This lid closes a titration cell, which holds iodine in methanol, against moist air and hangs it on a 10 mm stand rod, 84 mm behind the cell's axis, where an M4 thumb screw clamps it; make 2,000 a year. Heights count from its sealing plane: a 3 mm foam ring, 78 mm outside and 60.8 mm inside, is squeezed to 2 mm with 45 N by a glass flange of 78 mm with a 62 mm mouth, pulled up by a 2.5 mm wire bail that pivots 10 mm up and 3 mm behind the axis and whose hangers, 44.5 mm to either side, must stop past dead centre; it hooks under 5.5 mm pins on the vessel's ring, abreast of the axis and 5.75 mm below the plane. A central gland needs a 17 mm bore for its O-ring and a seat 23 mm up; five fittings with 14/15 tapers and 18 mm heads stand round it, the electrode reaches 89 mm below its mouth, where the vessel's radius is only 20 mm, and cell and homogeniser weigh 0.75 kg.

The lid meets methanol and iodine vapour and has many features in one piece, so it is moulded in polypropylene with 3 mm walls; the bores that must fit are cut afterwards.

Five ports lie at 25 mm radius, 60 degrees apart except for the gap toward the rod. Heads of 18 mm clear each other there, but an upright electrode would hit the vessel. Leaning each port 9 degrees brings the electrode's tip in to about 12 mm. Their tapers are milled, since moulded ones would shrink unevenly.

On the rod the bore is 10.25 mm wide and 29 mm long, with a boss going 9 mm below the sealing plane. Its play lets the cell droop 0.25 × 84 / 29 = 0.7 mm; without the boss it would be 1 mm. The thumb screw turns in a steel nut dropped into a slot, because a thread in PP would wear.

Six fingers at 30.75 mm radius centre the glass and hold the foam. Two lugs stop the bail.

The part in CadQuery (millimetres):

```python
"""Cell lid."""

import math
import cadquery as cq

DRAFT = 1
FINE_DRAFT = 0.6  # ribs, the nut's slot and block, and the pocket's wall round the rod
PIN_DRAFT = 0.55  # cores of the rod's bore and of the ports
ARM = 84
ROD_D = 10
ROD_PLAY = 0.25
LID_D = 78
LID_H = 20
LID_WALL = 3
ARM_W = 18
LID_BOSS = -9
SATELLITE_R, SATELLITE_LEAN, TAPER_D, TOOL_PORT = 25, 9, 14.5, 17  # ground-joint taper 14/15, 1:10
SATELLITES = 30, 150, 210, 270, 330
MOUTH_UP = 3
LOCK_Z = 6.5
TOOL_LEAD = [(TOOL_PORT - 0.4, LID_H + MOUTH_UP - 2.5), (TOOL_PORT + 1.4, LID_H + MOUTH_UP)]  # 20 degrees, wider than the gland's O-ring
FINGERS, FINGER_R, FINGER_SIZE, FINGER_LOW = 6, 30.75, (6, 2.4), -5.5  # they centre the vessel, and the seal is stretched over them
BAIL_D = 2.5
BAIL_BEND = 4
BAIL_X = 44.5
BAIL_END = 34.5
BAIL_Y = 3
BAIL_TOP = 10
TRUNNION_Z = -5.75


def tan(degrees):
    return math.tan(math.radians(degrees))


def polar(radius, degrees):
    return radius * math.cos(math.radians(degrees)), radius * math.sin(math.radians(degrees))


def turn(outside):
    """A body of revolution about z from its (diameter, z) corners, listed upward."""
    corners = [(0, outside[0][1]), *outside, (0, outside[-1][1])]
    corners = list(dict.fromkeys((d / 2, z) for d, z in corners))
    return cq.Workplane("XZ").polyline(corners).close().revolve(360, (0, 0), (0, 1))


def post(d, root, tip, draft=0, at=(0, 0)):
    """A round boss or hole that is d across at the height root and narrows toward tip."""
    ends = sorted([(d, root), (d - 2 * abs(tip - root) * tan(draft), tip)], key=lambda end: end[1])
    return turn(ends).translate((*at, 0))


def slab(wide, long, root, tip, radius=0, draft=0, at=(0, 0)):
    """A block or pocket that is wide x long at the height root and narrows toward tip."""
    plan = cq.Sketch().rect(wide, long)
    if radius:
        plan = plan.vertices().fillet(radius)
    block = cq.Workplane("XY").placeSketch(plan).extrude(abs(tip - root), taper=draft)
    if tip < root:
        block = block.rotate((0, 0, 0), (1, 0, 0), 180)
    return block.translate((*at, root))


def prism(corners, start, end, plane="XY"):
    """A polygon on a plane, drawn out along the plane's normal from start to end."""
    return cq.Workplane(plane).workplane(offset=start).polyline(corners).close().extrude(end - start)


def drilled(d, mouth, end):
    """A blind hole down along z that ends in the drill's point."""
    return turn([(0, end - 0.3 * d), (d, end), (d, mouth)])


def radial(degrees, z):
    """Turns z outward, toward that side, at that height."""
    return cq.Location((0, 0, 0), (0, 0, 1), degrees) * cq.Location((0, 0, z), (0, 1, 0), 90)


def satellite(degrees):
    """The mouth of one of the lid's leaning ports."""
    return (
        cq.Location((0, 0, 0), (0, 0, 1), degrees)
        * cq.Location((SATELLITE_R, 0, LID_H), (0, 1, 0), SATELLITE_LEAN)
        * cq.Location((0, 0, MOUTH_UP))
    )


LOCK_NUT, LOCK_END, LOCK_SLOT = 6.7, 13.4, (7.1, 3.3)  # the thumb screw that clamps the lid to the rod turns in a nut, which a wall backs
LOCK, SLOT_Y, SLOT_LOW = cq.Location((0, ARM, 0)) * radial(90, LOCK_Z), ARM + LOCK_NUT + 1.55, LOCK_Z - 4.1
PORT_TAPER, PORT_CORE = [(TAPER_D - 1.3, -13), (TAPER_D, 0)], 11.4
BAIL_EYES = [cq.Location((0, BAIL_Y, 0)) * radial(angle, BAIL_TOP) for angle in (0, 180)]
HANGER_L = math.sqrt((BAIL_TOP - TRUNNION_Z) ** 2 + BAIL_Y**2 - BAIL_BEND**2)  # from the pivot to the crook round the pin
HANGER_LEAN = math.degrees(math.atan(BAIL_Y / (BAIL_TOP - TRUNNION_Z)) + math.atan(BAIL_BEND / HANGER_L))


def behind_hanger(z):
    """Where the back of the shut bail's hanger lies at that height."""
    return BAIL_Y - (BAIL_TOP - z) * tan(HANGER_LEAN) + BAIL_D / 2 / math.cos(math.radians(HANGER_LEAN))


def finger(roof):
    """A rib on +x from the lid's roof and wall, which runs on down into the vessel's mouth."""
    inner, wall = FINGER_R - FINGER_SIZE[0], LID_D / 2 - 1
    rib = slab(wall - inner, FINGER_SIZE[1], roof, FINGER_LOW, draft=FINE_DRAFT, at=((wall + inner) / 2, 0))
    return rib.cut(
        prism([(wall, 0), (FINGER_R, 0), (FINGER_R - 0.05, FINGER_LOW + 1.5), (FINGER_R - 1.2, FINGER_LOW), (wall, FINGER_LOW)], -2, 2, "XZ")
    )


def arm_pocket(roof):
    """The hollow under the lid's arm, between the lid's wall and the wall round the rod."""
    return (
        slab(ARM_W - 6, ARM - 40, 0, roof, draft=DRAFT, at=(0, (ARM + 32) / 2))
        .cut(post(LID_D - 0.6, 0, roof, -DRAFT))
        .cut(post(ARM_W, 0, roof, -FINE_DRAFT, (0, ARM)))
    )


def moulded_cell_lid():
    roof = LID_H - LID_WALL
    lid = (
        post(LID_D, 0, LID_H, DRAFT)
        .faces(">Z")
        .edges()
        .fillet(2)
        .union(slab(ARM_W - 1, ARM - 32, 0, LID_H, draft=DRAFT, at=(0, (ARM + 32) / 2)))
        .union(post(ARM_W, 0, LID_H, DRAFT, (0, ARM)))
        .union(post(ARM_W, 0, LID_BOSS, DRAFT, (0, ARM)))
        .cut(post(LID_D - 2 * LID_WALL, 0, roof, DRAFT))
        .cut(arm_pocket(roof))
        .union(post(TOOL_PORT + 5, roof, 12, DRAFT))
        .union(post(TOOL_PORT + 5, LID_H, LID_H + MOUTH_UP, DRAFT))
    )
    for angle in SATELLITES:
        lid = (
            lid.union(post(18.4, roof, 12, DRAFT, polar(SATELLITE_R - 0.9, angle)))
            .union(post(19, LID_H, LID_H + MOUTH_UP + 2, DRAFT, polar(SATELLITE_R + 0.3, angle)))
            .cut(post(22, 0, 5).val().moved(satellite(angle)))
        )
    for s in (-1, 1):
        lid = lid.union(slab(5, 4.4, roof, BAIL_TOP - 3, 1, DRAFT, (s * (BAIL_END + 0.5), BAIL_Y)))
        stop = [(behind_hanger(0), 0), (BAIL_Y + 2, 0), (BAIL_Y + 1.9, 3), (behind_hanger(3), 3)]
        lid = lid.union(prism(stop, *sorted((s * (LID_D / 2 - 1), s * (BAIL_X + 1.2))), "YZ"))  # the bail's stop
    for i in range(FINGERS):
        lid = lid.union(finger(roof).rotate((0, 0, 0), (0, 0, 1), i * 360 / FINGERS))
    slot_mouth = [size + 2 * (LID_H - SLOT_LOW) * tan(FINE_DRAFT) for size in LOCK_SLOT]
    lid = (
        lid.union(slab(LOCK_SLOT[0] + 5.4, LOCK_END - 4, 0, LID_H, 1.5, FINE_DRAFT, (0, ARM + LOCK_END / 2 + 2)))
        .cut(slab(*slot_mouth, LID_H, SLOT_LOW, draft=FINE_DRAFT, at=(0, SLOT_Y)))
        .cut(post(ROD_D, LID_BOSS, LID_H, PIN_DRAFT, (0, ARM)))
        .cut(turn([(TOOL_PORT - 0.2, 10), *TOOL_LEAD]))
    )
    for angle in SATELLITES:
        lid = lid.cut(post(PORT_CORE, 10, LID_H + 2 * MOUTH_UP, PIN_DRAFT, polar(SATELLITE_R - 0.5, angle)))
    return lid


lid = (
    moulded_cell_lid()
    .cut(post(ROD_D + ROD_PLAY, LID_BOSS, LID_H, at=(0, ARM)))
    .cut(post(TOOL_PORT, 10, LID_H + MOUTH_UP))
)
for angle in SATELLITES:
    lid = lid.cut(turn(PORT_TAPER).val().moved(satellite(angle)))
lid = lid.cut(post(4.3, 0, LOCK_END).val().moved(LOCK))
for eye in BAIL_EYES:
    lid = lid.cut(drilled(BAIL_D + 0.1, LID_D / 2, BAIL_END).val().moved(eye))

result = lid
```
